Operators use this panel at the charging end of a mobile robot; it sits behind a window in the rear cover. Figures are mm: back from the robot's middle, left or right of centre, up from the floor.

- Cover: inner face 457 back at 68 up, bowed R797, leaning in 2°. Window ±245, 94 to 164 up.
- Posts: faces 438 back, 58 each side, M4 at 104 and 152 up.
- Charging socket: 80 x 40, centred, 129 up, passes through.
- Stop button: right 112, 129 up, 39 tall.
- Key switch: left 212, 129 up, 10 tall. Both take 22.3 holes; steel brackets back them, faces 413.5 and 398.5 back.
- Depth camera: right 190, 129 up, glass 45 x 13, M3 screws 64 apart.
- Display: left 128, 135 up, glass 71 x 43, M3 screws 90 apart.
- Deck: 183 up.

500 a year, no hand trimming.

Five devices share one bowed panel, and the bow falls away by 29 mm at the key switch. Flat seats at different depths are therefore needed, and an ABS moulding gives them in one shot.

The skin is 3 mm thick and 0.3 mm behind the cover. It spans 262 mm each side and 82 to 176 up, which hides its edges behind the window's rim by at least 12 mm.

The brackets set two of the floors. The stop button sits at 417 back and the key switch at 402, so each has steel 0.5 mm behind it, which stops the plastic once a push has bent it that far. The steel doesn't hold the switch against a turned key: the hole is round, so only the nut's grip does, and the nut is tightened to its maker's torque. The display sits at 422 and the camera at 416, each in a pocket with room for its screws. The socket's opening is 83 x 43, 1.5 mm clear all round, so the socket's load stays off the panel.

Every pocket and screw well drafts outward by 2°, and the tool opens without slides.

CAD program (build123d, mm):

```python
"""Rear fascia."""

import math
from functools import cache
from build123d import *

FRONT, REAR, LEFT, RIGHT = -1, 1, -1, 1
ENDS, SIDES = (FRONT, REAR), (LEFT, RIGHT)
HEIGHT = 300
BODY_PLAN, BAR_PROUD = (475, 325, 800, 150), 15  # over the contact bars, which stand proud at the ends and so touch first
COVER_PLAN = (BODY_PLAN[0] - BAR_PROUD, *BODY_PLAN[1:])
WALL = 3
DRAFT = 2
COVER_WELL = 11
BAND_Z0 = 68
FASCIA_SET = WALL + 0.3
FASCIA_SPAN = {FRONT: (294, BAND_Z0, 178), REAR: (262, 82, 176)}  # half width, bottom, top
STOP_POCKET = {FRONT: (-112, 130, 54, 54, 27, 417), REAR: (112, 129, 54, 54, 27, 417)}
START_POCKET = (112, 130, 42, 42, 21, 438)
TOF_POCKET = {FRONT: (0, 90, 80, 28, 6, 451), REAR: (190, 129, 80, 28, 6, 416)}
DISPLAY_POCKET, KEY_POCKET = (-128, 135, 104, 52, 6, 422), (-212, 129, 40, 40, 20, 402)
SOCKET_SIZE, SOCKET_Z = (80, 40), 129
BUTTON_HOLE = 22.3  # IEC 60947-5-1 panel hole
TOF_WINDOW, TOF_PITCH, DISPLAY_WINDOW, DISPLAY_PITCH = (46, 14), 64, (72, 44), 90
POST = 12
POST_CROSS_Z = (104, 152)
END_POST = (432, 58)
CLEAR = {3: 3.4, 4: 4.5, 5: 5.5, 6: 6.6, 8: 9}


def polar(r, degrees):
    return r * math.cos(math.radians(degrees)), r * math.sin(math.radians(degrees))


def corner_centre(sizes):
    length, width, bow, corner = sizes
    return length - bow + math.sqrt((bow - corner) ** 2 - (width - corner) ** 2), width - corner


@cache
def plan(sizes, inset=0):
    """Straight sides, bowed ends and round corners."""
    length, width, bow, corner = sizes
    (x, y), r = corner_centre(sizes), corner - inset
    u, v = polar(r, math.degrees(math.asin(y / (bow - corner))))
    with BuildSketch(mode=Mode.PRIVATE) as sketch:
        with BuildLine():
            for s in ENDS:
                Line((-s * x, -s * (y + r)), (s * x, -s * (y + r)))
                RadiusArc((s * x, -s * (y + r)), (s * (x + u), -s * (y + v)), -r)
                ThreePointArc((s * (x + u), -s * (y + v)), (s * (length - inset), 0), (s * (x + u), s * (y + v)))
                RadiusArc((s * (x + u), s * (y + v)), (s * x, s * (y + r)), -r)
        make_face()
    return sketch.sketch.face()


def box(xs, ys, zs):
    """A block between two values of each axis."""
    return Solid.make_box(*(abs(b - a) for a, b in (xs, ys, zs)), Plane((min(xs), min(ys), min(zs))))


def blends(depth, wall=WALL):
    """Radii of a moulding's hollows and rims, taken so deep under its skin: half the wall inside each corner, a whole wall outside."""
    return (wall + depth) / 2, wall - depth / 2


def dished(pocket, radius):
    """The pocket with the edge of its floor rounded."""
    with BuildPart(mode=Mode.PRIVATE) as room:
        add(pocket)
        fillet(room.edges().group_by(Axis.Z)[0], radius)
    return room.part


def funnel(mouth, height, draft):
    """A drafted pocket from z = 0 up to its mouth."""
    return extrude(mouth, amount=height, taper=draft, mode=Mode.PRIVATE).mirror(Plane.XY.offset(height / 2))


def end_plane(end, x, y=0, z=0):
    """A plane that faces out of that end, so far from the middle; its own y points up."""
    return Plane((end * x, y, z), x_dir=(0, end, 0), z_dir=(end, 0, 0))


def fascia_screws():
    return [(side * END_POST[1], z) for side in SIDES for z in POST_CROSS_Z]


@cache
def fascia_form(end, depth):
    """The solid behind a fascia's skin, with its pockets and screw wells."""
    inset = FASCIA_SET + depth - BAND_Z0 * math.tan(math.radians(DRAFT))
    pockets = [STOP_POCKET[end], TOF_POCKET[end], *([START_POCKET] if end == FRONT else [DISPLAY_POCKET, KEY_POCKET])]
    pockets += [(y, z, COVER_WELL, COVER_WELL, COVER_WELL / 2, END_POST[0] + POST / 2 + WALL) for y, z in fascia_screws()]
    (hollow, rim), rooms = blends(depth), []
    with BuildPart(mode=Mode.PRIVATE) as form:
        extrude(plan(COVER_PLAN, inset), amount=HEIGHT, taper=DRAFT)
        for y, z, width, height, corner, floor in pockets:
            grow = depth + 50 * math.tan(math.radians(DRAFT))
            with BuildSketch(mode=Mode.PRIVATE) as mouth:
                if width == 2 * corner:
                    Circle(corner + grow)
                else:
                    RectangleRounded(width + 2 * grow, height + 2 * grow, corner + grow)
            rooms.append(end_plane(end, floor - depth, y, z) * dished(funnel(mouth.sketch, 50, DRAFT), hollow))
        add(rooms, mode=Mode.SUBTRACT)
        fillet(form.edges(Select.NEW), rim)
    return form.part


def fascia(end):
    half, z0, z1 = FASCIA_SPAN[end]
    with BuildPart(mode=Mode.PRIVATE) as panel:
        add(fascia_form(end, 0) - fascia_form(end, WALL))
        add(box((end * 340, end * 500), (-half, half), (z0, z1)), mode=Mode.INTERSECT)
        with BuildSketch(end_plane(end, 400)):
            with Locations(*[(end * y, z) for y, z in fascia_screws()]):
                Circle(CLEAR[4] / 2)
            with Locations((end * STOP_POCKET[end][0], STOP_POCKET[end][1])):
                Circle(BUTTON_HOLE / 2)
            with Locations((end * TOF_POCKET[end][0], TOF_POCKET[end][1])):
                RectangleRounded(*TOF_WINDOW, 4)
                with GridLocations(TOF_PITCH, 0, 2, 1):
                    Circle(CLEAR[3] / 2)
        extrude(amount=100, mode=Mode.SUBTRACT)
    return panel.part


with BuildPart() as panel:
    add(fascia(REAR))
    with BuildSketch(end_plane(REAR, KEY_POCKET[5] - WALL)):
        with Locations((0, SOCKET_Z)):
            RectangleRounded(SOCKET_SIZE[0] + 3, SOCKET_SIZE[1] + 3, 7)
        with Locations(KEY_POCKET[:2]):
            Circle(BUTTON_HOLE / 2)
        with Locations(DISPLAY_POCKET[:2]):
            RectangleRounded(*DISPLAY_WINDOW, 2)
            with GridLocations(DISPLAY_PITCH, 0, 2, 1):
                Circle(CLEAR[3] / 2)
    extrude(amount=100, mode=Mode.SUBTRACT)

result = panel.part
```
